Carries a robot's head on the servo that nods it. Datum: the nod axis, which runs sideways, at the neck's centre.

- Servo horn: face 25 mm to the left, two M3 threads 17 apart, front and rear of the axis.
- The servo's bracket ends 24 to the left and fills a radius of 23 about the axis.
- Sensor carrier: sits level on top, underside 61 above the axis. It is held by two M4 screws from above, 12 either side of the centre.
- A cable bundle rises 30 to the right of centre and must pass.
- Head about 1.5 kg, nodding ±30°; servo peak 8 N m.
- The cameras ride on this part, so it should not quiver.
- 100 a year.

The horn is on one side and the head's weight in the middle, so the frame is an L: an upright on the horn and a shelf reaching back over the servo.

Both legs are 28 mm wide and 6 mm thick. Strength hardly matters: 8 N m on the upright's 28 mm depth is 8,000 / 784 = 10 MPa. The section is there for stiffness under the cameras, and to give the M4 screws 6 mm of thread.

The shelf's underside is 55 mm above the axis, 32 clear of the servo's bracket. It stops 20 mm right of centre, and so leaves the cable its way up. The upright stands 1 mm off the bracket.

6061-T6 is ample. Milling from a block keeps shelf and horn face square, so the cameras start level.

CAD program (CadQuery, mm):

```python
"""Head frame. +x is the robot's left, -y its front; the nod axis lies at y = NECK_Y, z = NECK_Z, and the neck's centre at x = 0."""

import cadquery as cq

NECK_Y, NECK_Z = 5, 1535
CLEAR = {2: 2.2, 2.5: 2.7, 3: 3.4, 4: 4.5, 5: 5.5, 6: 6.6}

HORN_SCREWS = [(17 / 2, 0), (-17 / 2, 0)]
NOD_FACE = 17
HEAD_SHELF = 1596
CARRIER_SCREWS = [(12, NECK_Y), (-12, NECK_Y)]

face = NOD_FACE + 8

side = (
    cq.Workplane("XY", origin=(face, NECK_Y, NECK_Z - 14))
    .box(6, 28, HEAD_SHELF - NECK_Z + 14, centered=(False, True, False))
    .edges("|X and <Z")
    .fillet(13)
)
shelf = (
    cq.Workplane("XY", origin=(-20, NECK_Y, HEAD_SHELF - 6))
    .box(face + 6 + 20, 28, 6, centered=(False, True, False))
    .edges("|Z and <X")
    .fillet(6)
)

result = (
    side.union(shelf)
    .copyWorkplane(cq.Workplane("YZ", origin=(face, NECK_Y, NECK_Z)))
    .pushPoints(HORN_SCREWS)
    .circle(CLEAR[3] / 2)
    .cutBlind(6)
    .copyWorkplane(cq.Workplane("XY", origin=(0, 0, HEAD_SHELF - 6)))
    .pushPoints(CARRIER_SCREWS)
    .circle(4 / 2)
    .cutBlind(6)
)
```
